This part carries a contactor's 400 V coil: 8,400 turns of 0.1 mm enamelled wire. Heights are from the contactor's rear face, the rest from its centre.

- **Magnet:** a centre leg of 12 x 14 mm (stack up to 14.5) enters from behind, its yoke at height 14.4. A moving leg of the same size enters from the front and travels 4.6 mm. The outer legs begin at 18.5 mm above and below.
- **Return spring:** 21.4 mm outside, seated at height 32.
- **Terminal straps:** two, 4.6 mm wide, 14.5 mm left and right, undersides at 35.2. They have 1.4 mm holes 13 mm above and below centre and M3 screws at 35.5 mm, with clamp plates 7.2 mm wide. Behind each strap a tapped collar, 4.6 mm across, surrounds the screw and reaches down to 33.8. The screws reach down to 32.0.
- **Base:** supports it at height 30.4.
- **Covers:** one over each terminal pair, 38.9 mm wide inside, roof at 44.4.

The coil runs hot, in 55 °C air. 300,000 a year.

Heat, live parts and a sliding leg ask for a stable, flame-retardant plastic: PBT-GF30 V0. It is injection moulded, with two slides for the winding space.

The tube's wall is 1 mm at the front. Its bore is 15.1 x 12.6 mm there and narrows to the rear by draft, so the moving leg has the wider end. The winding space is 14.8 mm long and 9.5 mm deep. The wire's copper, 66 mm2, fills 47% of it.

The start lead runs out in a groove 1 mm wide and, as the flange's face is drafted, 0.6 mm deep at the tube and 0.5 mm at the rim, in the front flange, clear of the layers above.

Four cells hold the terminals, with 5.2 mm wells for the straps' collars and the screw ends. Pegs of 1.2 mm pass through the straps and are heat-staked to 2.4 mm heads. A low ring centres the return spring, and a 1 mm screen stands between it and each live strap.

The part in CadQuery (millimetres):

```python
"""Bobbin."""

from math import radians, tan
import cadquery as cq

WIDTH = 45
HEIGHT = 81
BODY_H = 63
SEAM = 32
STEP = 47
WALL = 1.6
DRAFT = 0.5
PLAY = 0.2
BARB = 0.6
RAIL_SEAT = 4.5
LEAD_IN = 0.5
FLOOR = RAIL_SEAT + WALL
CUSHION_T = 2
SQUEEZE = 0.7
SHEET = 0.5
SHEETS = 28
YOKE = 7
CENTRE_LEG = 12
STACK, CORE_Z = SHEET * SHEETS, FLOOR + CUSHION_T - SQUEEZE
STACK_SEAT = STACK + 0.7  # sheets are stacked to height, within half a sheet
ARMATURE_TOP = 50
FLANGE_T, BUILD, TAPE_T, RIM = 1.2, 9.5, 0.2, 0.5  # depth of the winding; the flanges stand a rim over its tape
COIL_Z = (CORE_Z + YOKE + FLANGE_T, SEAM - WALL)
BORE = (STACK_SEAT + 2 * PLAY, CENTRE_LEG + 3 * PLAY)
TUBE, TUBE_R = (BORE[0] + 2, BORE[1] + 2), 0.5
COIL_W, COIL_H = (size + 2 * (BUILD + TAPE_T + RIM) for size in TUBE)
COIL_X = 14.5
COIL_Y = 35.5
SHROUD_INSIDE = 38.9
SHROUD_ROOF = STEP - 2.6
CELL_X, CELL_Y, CELL_WELL, CELL_FLOOR, SCREEN_X, SCREEN_TOP = (9.7, 19.3), (31.9, 39.1), 5.2, 31.5, (11.1, 12.1), 41.3
CATCH_W = 3
CATCH_Z = (SEAM, SEAM + 2)
STRAP_Z = 35.2
STRAP_T = 1.6
STRAP_W = 4.6
STRAP_FACE = STRAP_Z + STRAP_T
STAKE_Y = 13
STAKE_D = 1.2
STAKE_HEAD = (2.4, 0.5)
LUG, LEAD_X, LEAD_GROOVE = (2, 1.6), 18, (1, 0.7)
COIL_PLATE = (7.2, 7.3, 1.5)
RETURN_SPRING = (1, 21.4, 2, 17, ARMATURE_TOP - YOKE - SEAM)


def span(size, middle=0):
    return middle - size / 2, middle + size / 2


def lean(height):
    """What a drafted face loses over that height."""
    return height * tan(radians(DRAFT))


def pad(x, y, z, r=0, taper=DRAFT):
    """A drafted block that spans x and y at z[0] and narrows toward z[1]."""
    outline = cq.Sketch().rect(abs(x[1] - x[0]), abs(y[1] - y[0]))
    if r:
        outline = outline.vertices().fillet(r)
    plane = cq.Plane(
        origin=(sum(x) / 2, sum(y) / 2, z[0]),
        xDir=(1, 0, 0),
        normal=(0, 0, 1 if z[1] > z[0] else -1),
    )
    return cq.Workplane(plane).placeSketch(outline).extrude(abs(z[1] - z[0]), taper=taper)


def boss(x, y, d, z):
    """A drafted round of diameter d at z[0]."""
    height = abs(z[1] - z[0])
    direction = cq.Vector(0, 0, 1 if z[1] > z[0] else -1)
    return cq.Solid.makeCone(d / 2, d / 2 - lean(height), height, cq.Vector(x, y, z[0]), direction)


def prism(plane, points, along):
    """A polygon on the plane, drawn through a span of the plane's normal."""
    return cq.Workplane(plane).workplane(offset=along[0]).polyline(points).close().extrude(along[1] - along[0])


def barb(plane, root, tip, z, along):
    """A catch with a square face at z[0] and a lead-in that runs out at z[1]."""
    inside = root - (tip - root) / 2
    return prism(plane, [(inside, z[0]), (tip, z[0]), (tip, z[0] + (z[1] - z[0]) / 5), (root, z[1]), (inside, z[1])], along)


staked = True

bottom, side, (x, y) = CORE_Z + YOKE, WIDTH / 2, (TUBE[0] / 2, TUBE[1] / 2)

# Flanges, arm and tube; the winding space is drafted toward the sides
bobbin = (
    pad(span(COIL_W), span(COIL_H), (COIL_Z[0], bottom), r=TUBE_R + BUILD, taper=2)
    .union(pad(span(2 * CELL_X[1]), span(COIL_H), (SEAM, COIL_Z[1]), taper=2))
    .union(pad(CELL_X, (0, CELL_Y[1]), (SEAM, COIL_Z[1]), taper=2))
    .cut(prism("XZ", [(0, COIL_Z[0]), (side, COIL_Z[0] - lean(side)), (side, COIL_Z[1] + lean(side)), (0, COIL_Z[1])], span(COIL_H)))
    .union(prism("XY", [(0, 0), (x, 0), (x, y - 0.6), (x - 0.5, y - 0.1), (0, y)], (bottom, SEAM)))
    .cut(pad(span(BORE[0]), span(BORE[1]), (SEAM, bottom)))
    .cut(pad(span(BORE[0] + 2 * LEAD_IN), span(BORE[1] + 2 * LEAD_IN), (SEAM, SEAM - 1), taper=30))
)

# Terminal cell; the shroud rests on its walls and snaps on its catch
bobbin = (
    bobbin.union(pad(CELL_X, CELL_Y, (SEAM, SHROUD_ROOF)))
    .cut(pad(span(COIL_PLATE[0] + 2 * PLAY, COIL_X), (CELL_Y[0] - 1, HEIGHT), (SHROUD_ROOF, STRAP_Z)))
    .cut(boss(COIL_X, COIL_Y, CELL_WELL, (STRAP_Z, CELL_FLOOR)))
    .union(barb("XZ", CELL_X[1], SHROUD_INSIDE / 2 + BARB, CATCH_Z, span(CATCH_W, -COIL_Y)))
)

# Props for the strap with a rib between them, and a screen against the return spring
bobbin = (
    bobbin.union(pad(span(STRAP_W, COIL_X), (BODY_H / 2 - WALL, CELL_Y[0] + 0.5), (SEAM, STRAP_Z)))
    .union(pad(span(STRAP_W, COIL_X), span(2, STAKE_Y), (SEAM, STRAP_Z)))
    .union(pad(span(WALL, COIL_X), (STAKE_Y, CELL_Y[0]), (SEAM, STRAP_Z)))
    .union(pad(SCREEN_X, span(RETURN_SPRING[1]), (SEAM, SCREEN_TOP)))
)

# Peg, heat-staked over the strap
head_d = STAKE_HEAD[0] if staked else STAKE_D
head_h = STAKE_HEAD[1] * (STAKE_HEAD[0] / head_d) ** 2
peg = cq.Workplane(origin=(COIL_X, STAKE_Y, STRAP_Z)).circle(STAKE_D / 2).extrude(STRAP_T)
head = cq.Workplane(origin=(COIL_X, STAKE_Y, STRAP_FACE)).circle(head_d / 2).extrude(head_h)
bobbin = bobbin.union(peg).union(head)

# The start lead runs out in a groove under the layers' ends, then through a notch and up a post to the strap's lug
bobbin = (
    bobbin.cut(pad((x, side), span(LEAD_GROOVE[0]), (COIL_Z[1], COIL_Z[1] + LEAD_GROOVE[1]), taper=0))
    .cut(pad((LEAD_X - PLAY, side), span(LEAD_GROOVE[0]), (SEAM, COIL_Z[1]), taper=0))
    .union(pad((COIL_X, LEAD_X - PLAY), span(LUG[1]), (SEAM, STRAP_Z)))
)

# One quarter is kept and mirrored to both sides
quarter = cq.Workplane().box(WIDTH, HEIGHT, 2 * STEP, centered=False)
bobbin = bobbin.intersect(quarter).mirror("YZ", union=True).mirror("XZ", union=True)

# Ring that seats the return spring
bobbin = (
    bobbin.union(boss(0, 0, RETURN_SPRING[1] + 2.4, (SEAM, SEAM + 1.5)))
    .cut(boss(0, 0, RETURN_SPRING[1] + 2 * PLAY, (SEAM + 1.5, SEAM)))
)

result = bobbin
```
